Background: a sprung 12 mm bolt locks the front end of a truck's cargo board into a keeper, an 8 mm plate that stands on the body's 3 mm side sheet. This small part lies on the sheet just ahead of the keeper.

Datum: x forward from the keeper's front face, z out from the side sheet.
- It protects the sheet from the bolt's tip, which passes 10 mm through the keeper with its axis at z = 20.
- It helps to spread the keeper's pull into the sheet: about 0.26 kN outward when cargo leans on the board.
- The keeper is 32 mm wide across the bolt's axis.
- A recess in the sheet begins at x = 85, and the sheet's upper edge lies 33 mm above the bolt's axis.
- Mud and rain; 300 a year.

The keeper alone would pull on thin sheet along one narrow foot. A flat plate welded to the sheet beside it doubles the thickness there, so the sheet bends less.

It is cut on the laser from 3 mm S235, the same thickness as the sheet below, so the two weld evenly. The bolt's lower side runs at z = 14, which leaves 11 mm of air over the plate.

- **Width, 36 mm:** the plate stands out 2 mm past the keeper on each side, so it stiffens the sheet over the keeper's whole width.
- **Length, 45 mm:** it covers the 10 mm where the bolt's tip comes through, adds weld along both sides, and ends 40 mm short of the recess.
- **Corners:** the two at the keeper are square, so that the edge butts against it. The two far ones are rounded by 4 mm.

It is the same from both faces, so left and right need one part.

The model, in CadQuery:

```python
"""Wing keeper plate.

x runs forward from the end of the cargo board, so the keeper's front face, the brief's datum, lies at x = 22. z = 0 is the sheet's outer face.
"""

import cadquery as cq

SKIN = 3
KEEPER_T = 8
KEEPER_AT = 14
length = 45

start = KEEPER_AT + KEEPER_T
result = (
    cq.Workplane("XY", origin=(start, 0, 0))
    .box(length, 36, SKIN, centered=(False, True, False))
    .edges("|Z and >X")
    .fillet(4)
)
```
